A hoop above a mower's cutting head bends brush forward before the knives reach it. Datum: the middle of the head, y up along the hoop's own plane.

- It stands on two end plates with outer faces at x ±442. Each has M8 threads at y 15 and 55, screwed from outside.
- It must meet stems at least 300 mm up.
- A 1.5 mm perforated screen is welded to its rear side.
- 400 N pushes back on the top, square to the hoop's plane at worst, and may all come at one corner.
- The tracks' outer edges are at x ±507; stay inside them.
- No sharp ends or corners: branches must slide off.
- Rain and washing; it is powder coated.
- 200 a year.

One bent tube gives smooth corners and needs no joint at the top. I use 22 × 2 mm S355, with legs at x ±453, the top bar at y 335 and a 45 mm bend radius.

The worst case is 400 N on one leg. Where the round tube begins, 234 mm below the bar, bending is 400 × 234 / 577 mm³ = 162 MPa, less than half of yield.

Round tube sits badly on a flat plate, so both feet are pressed flat for 75 mm, flush with the side that touches. Each becomes 4 mm thick and 33 mm wide, with the width in the direction of the push. At the upper bolt hole, 280 mm below the bar, that gives 400 × 280 / 676 = 166 MPa, so flattening costs hardly any strength. The holes are 9 mm for M8.

The pressed feet close the tube, and the hollow runs down to y 75. A 4 mm hole in each leg at y 80 drains it, and less than 0.5 ml stays. With the hole at y 110, 33 mm of the hollow would lie below its edge, and about 6 ml of water would stay in each leg and rust it from inside. The hole is on the outer side, because the end plate covers the inner side there. It lies on the neutral axis of this bending.

The part in CadQuery (millimetres):

```python
"""Push guard tube. Both feet are pressed flat, flush with the side that lies on the end plate."""

from math import pi
import cadquery as cq

CLEAR = {3: 3.4, 4: 4.5, 5: 5.5, 6: 6.6, 8: 9, 10: 11, 12: 13.5, 16: 17.5}  # ISO 273 clearance holes
HEAD_IN = 434
END_T = 8
HEAD_OUT = HEAD_IN + END_T
PUSH_L = 335
PUSH_D = 22
PUSH_WALL = 2
PUSH_BEND = 45
PUSH_FLAT = 75
PUSH_BOLTS = (15, 55)
PUSH_DRAIN, PUSH_DRAIN_D = 80, 4  # just above the pressed foot, on the outer side: the end plate covers the inner one
PUSH_X = HEAD_OUT + PUSH_D / 2
SIDES = (-1, 1)

r, wide, round_from = PUSH_D / 2, pi * (PUSH_D - PUSH_WALL) / 2 + PUSH_WALL, PUSH_FLAT + 1.2 * PUSH_D
foot_x = HEAD_OUT + PUSH_WALL


def across(x, y):
    """A workplane across the leg, with its x axis along the width of the foot."""
    return cq.Workplane(cq.Plane(origin=(x, y, 0), xDir=(0, 0, 1), normal=(0, 1, 0)))


def transition(s, wall):
    """The passage from the flat foot to the round tube, inset by wall."""
    return (
        across(s * foot_x, PUSH_FLAT)
        .slot2D(wide - 2 * wall, max(2 * (PUSH_WALL - wall), 0.2))
        .workplane(offset=round_from - PUSH_FLAT)
        .center(0, s * (PUSH_X - foot_x))
        .slot2D(PUSH_D - 2 * wall + 0.02, PUSH_D - 2 * wall - 0.02)
        .loft(ruled=True)
    )


path = (
    cq.Workplane("XY")
    .moveTo(-PUSH_X, round_from)
    .lineTo(-PUSH_X, PUSH_L - PUSH_BEND)
    .tangentArcPoint((-PUSH_X + PUSH_BEND, PUSH_L), relative=False)
    .lineTo(PUSH_X - PUSH_BEND, PUSH_L)
    .tangentArcPoint((PUSH_X, PUSH_L - PUSH_BEND), relative=False)
    .lineTo(PUSH_X, round_from)
    .wire()
)
part = (
    cq.Workplane("XZ", origin=(-PUSH_X, round_from, 0))
    .circle(r)
    .circle(r - PUSH_WALL)
    .sweep(path)
)

for s in SIDES:
    part = part.union(transition(s, 0)).cut(transition(s, PUSH_WALL))
    foot = across(s * foot_x, 0).slot2D(wide, 2 * PUSH_WALL).extrude(PUSH_FLAT)
    drain = (
        cq.Workplane("YZ", origin=(s * foot_x, PUSH_DRAIN, 0))
        .circle(PUSH_DRAIN_D / 2)
        .extrude(s * (PUSH_X - foot_x))
    )
    part = part.union(foot).cut(drain)

bolts = (
    cq.Workplane("YZ")
    .pushPoints([(y, 0) for y in PUSH_BOLTS])
    .circle(CLEAR[8] / 2)
    .extrude(PUSH_X, both=True)
)

result = part.cut(bolts)
```
